This is the lower half of a round housing, 31 mm across, for a satellite receiver with compass on a drone's mast. Datum is the centre of its underside. The mast, a 3 mm square bar, comes up from below and ends at 6 mm. The cap meets this part at 11 mm, with a recess 29.2 mm across and 1.4 deep. Two tapping screws, 2.2 x 9.5 mm with 4.2 mm heads, go up into the cap at y = ±11.6. The receiver weighs 7 g; its board is 18 mm square above a shield can 12 mm square and 2.5 high. It must keep one heading to the mast. Its 2 mm cable leaves at -x, where a jaw on the cap, 5 mm wide, comes down to the joint, and a pull must not reach the receiver. Annual need: 50.

Heading matters most here. The bar enters a 3.2 mm square seat, 6 mm deep, in an 8 mm boss. Above it a square tray, 12.3 mm inside, takes the receiver's can. The seat's play allows about 4 degrees until the bar is bonded, and setting the compass against a known heading removes what is left.

A groove at -x, 2.6 mm wide, is cut 1.5 mm deep from the joint. When the cap's jaw closes it, the 2 mm cable is squeezed by a quarter and takes a pull itself.

The shell has 2 mm walls. Screw heads sink into 4.6 mm bores and bear at 7.5 mm, so 6 mm of each screw enters the cap. A lip of 28.8 mm centres the cap; it is cut away at the screws and at the jaw, so the cap goes on one way round.

All this is small and hollow, and 50 a year pay for no mould, so it is printed in PA12.

The model, in CadQuery:

```python
"""Puck base."""

import cadquery as cq

ON = (True, True, False)


def pair(x, y):
    return [(x, -y), (x, y)]


MAST_SEAT = 3.2
SOCKET_D = 8
PUCK_D, PUCK_FLAT_D, PUCK_H, PUCK_CONE, PUCK_SEAM, PUCK_WALL = 31, 17, 24, 7.5, 11, 2
PUCK_SOCKET, PUCK_SCREW_Y, PUCK_SCREW_Z, PUCK_FLOOR, PUCK_LIP = 6, 11.6, 7.5, 8, 1.2
GNSS_CAN = 12
TRAY_W, TRAY_T, TRAY_RIM, TRAY_PLAY = 15, 1.2, 1.8, 0.3
JAW_X, JAW_W, GRIP_W, GRIP_H = -11.5, 5, 2.6, 1.5  # the puck's two screws squeeze its cable by a quarter between a jaw in each half
TAP_CLEAR = 2.4
LEAD_IN = 0.4


def mast_seat(deep):
    """The room for the mast's end, from its mouth at the origin upward."""
    mouth = MAST_SEAT + 2 * LEAD_IN
    return (
        cq.Workplane("XY")
        .rect(mouth, mouth)
        .workplane(offset=LEAD_IN)
        .rect(MAST_SEAT, MAST_SEAT)
        .workplane(offset=deep - LEAD_IN)
        .rect(MAST_SEAT, MAST_SEAT)
        .loft(ruled=True)
    )


def puck_outline(inset):
    r, flat, slope = PUCK_D / 2 - inset, PUCK_FLAT_D / 2 - 0.4 * inset, PUCK_CONE + 0.4 * inset
    half = (
        cq.Sketch()
        .polygon([(0, inset), (flat, inset), (r, slope), (r, PUCK_H - slope), (flat, PUCK_H - inset), (0, PUCK_H - inset), (0, inset)])
        .vertices("not <X")
        .fillet(4 - inset)
    )
    return cq.Workplane("XZ").placeSketch(half).revolve(360, (0, 0, 0), (0, 1, 0))


def puck_room():
    jaws = cq.Workplane("XY").box(PUCK_D, JAW_W, PUCK_H, centered=(False, True, False))
    return puck_outline(PUCK_WALL).cut(jaws.translate((JAW_X - PUCK_D, 0, 0)))  # leaves the cable's jaws


bore = PUCK_D / 2 - PUCK_WALL
screws = pair(0, PUCK_SCREW_Y)

lip = (  # lip that centres the cap
    cq.Workplane("XY", origin=(0, 0, PUCK_SEAM))
    .circle(bore + 0.9)
    .circle(bore)
    .extrude(PUCK_LIP)
    .cut(cq.Workplane("XY", origin=(0, 0, PUCK_SEAM)).box(7, PUCK_D, PUCK_LIP, centered=ON))
    .cut(cq.Workplane("XY", origin=(-PUCK_D / 2, 0, PUCK_SEAM)).box(PUCK_D, JAW_W + 1, PUCK_LIP, centered=ON))  # the cap's jaw lets it go on one way round
)

base = (
    puck_outline(0)
    .cut(puck_room())
    .intersect(cq.Workplane("XY").box(2 * PUCK_D, 2 * PUCK_D, PUCK_SEAM, centered=ON))
    .union(lip)
    .union(cq.Workplane("XY", origin=(0, 0, 1)).circle(SOCKET_D / 2).extrude(PUCK_FLOOR - 1))
    # a tray squares the receiver's can to the mast
    .union(cq.Workplane("XY", origin=(0, 0, PUCK_FLOOR - TRAY_T)).box(TRAY_W, TRAY_W, TRAY_T + TRAY_RIM, centered=ON))
    .cut(cq.Workplane("XY", origin=(0, 0, PUCK_FLOOR)).box(GNSS_CAN + TRAY_PLAY, GNSS_CAN + TRAY_PLAY, TRAY_RIM, centered=ON))
    .union(cq.Workplane("XY", origin=(0, 0, PUCK_SCREW_Z + 2)).pushPoints(screws).circle(3.3).extrude(-6))
    .union(cq.Workplane("XY", origin=(0, 0, PUCK_SCREW_Z)).pushPoints(screws).circle(2.4).extrude(PUCK_SEAM - PUCK_SCREW_Z))
    .cut(cq.Workplane("XY").pushPoints(screws).circle(2.3).extrude(PUCK_SCREW_Z))
    .cut(cq.Workplane("XY").pushPoints(screws).circle(TAP_CLEAR / 2).extrude(PUCK_H))
    .cut(mast_seat(PUCK_SOCKET))
    .cut(cq.Workplane("XY", origin=(-bore, 0, PUCK_SEAM - GRIP_H)).box(6, GRIP_W, 5, centered=ON))  # the cable's groove
)

result = base
```
